- Sits on the outside of a steel end plate and keeps the plate's carrying rod insulated from it.
- Rod: 10 mm in diameter, through the centre of a 19 mm hole.
- A moulded spigot, 18 mm across, comes through that hole and stands 4 mm proud of the plate's outer face. This part must cover it without resting on its end.
- Clamped by a washer 20 mm across under a nut at 10 N m, about 5 kN.
- The rod projects 23 mm from the plate's outer face and must also hold washers and a nut, 12.6 mm together.
- Up to 660 V in a fault; about 150 °C; dusty.
- Eight are used in each bank: 24,000 a year.

The part is a thick washer with a socket underneath. The socket is 18.5 mm across and 4.5 mm deep, so the 4 mm spigot goes in with 0.5 mm to spare and the clamp force reaches the plate through the outer rim.

- The height is 8 mm. With 12.6 mm of hardware on top, the rod still shows 2.4 mm beyond the nut.
- That leaves a 3.5 mm floor over the socket, the weakest section: 5 kN / (π x 18.3 x 3.5) = 25 MPa in shear. It needs a tightening test when warm.
- The outside is 30 mm across, which gives the rim nearly 6 mm of width around the socket.
- Glass-filled polyester (BMC) insulates and holds its shape at 150 °C.
- Compression moulding asks for 1 degree of draft on the outside, socket and bore. The bore is 10.5 mm at the washer.
- The upper rim has a 1.5 mm radius and still leaves a flat wider than the washer.

The part in OpenSCAD (millimetres):

```openscad
// Cap bush.

$fn = 96;

PLATE_T = 2;
BUSH_D = 30;
CAP_H = 8;
BUSH_R = 1.5;
DRAFT = 1;
ROD_BORE = 10.5;
SPIGOT_D = 18;
SPIGOT_H = 6;
SPIGOT_PLAY = 0.5;

eps = 0.01;
slope = tan(DRAFT);
recess_h = SPIGOT_H - PLATE_T + SPIGOT_PLAY;
recess_r = (SPIGOT_D + SPIGOT_PLAY) / 2;

// Drafted body with a rounded top edge
module body() {
    arc_steps = 24;
    arc_z = CAP_H - BUSH_R;
    arc_x = BUSH_D / 2 - arc_z * slope - BUSH_R / cos(DRAFT);

    rotate_extrude()
        polygon(concat(
            [[0, 0], [BUSH_D / 2, 0]],
            [for (i = [0 : arc_steps])
                let (a = DRAFT + (90 - DRAFT) * i / arc_steps)
                [arc_x + BUSH_R * cos(a), arc_z + BUSH_R * sin(a)]],
            [[0, CAP_H]]
        ));
}

// Recess for the spigot, narrowing upwards
module spigot_recess() {
    translate([0, 0, -eps])
        cylinder(h = recess_h + eps,
                 r1 = recess_r + eps * slope,
                 r2 = recess_r - recess_h * slope);
}

// Rod bore, ROD_BORE wide at the top and widening downwards
module rod_bore() {
    translate([0, 0, -eps])
        cylinder(h = CAP_H + 2 * eps,
                 r1 = ROD_BORE / 2 + (CAP_H + eps) * slope,
                 r2 = ROD_BORE / 2 - eps * slope);
}

difference() {
    body();
    spigot_recess();
    rod_bore();
}
```
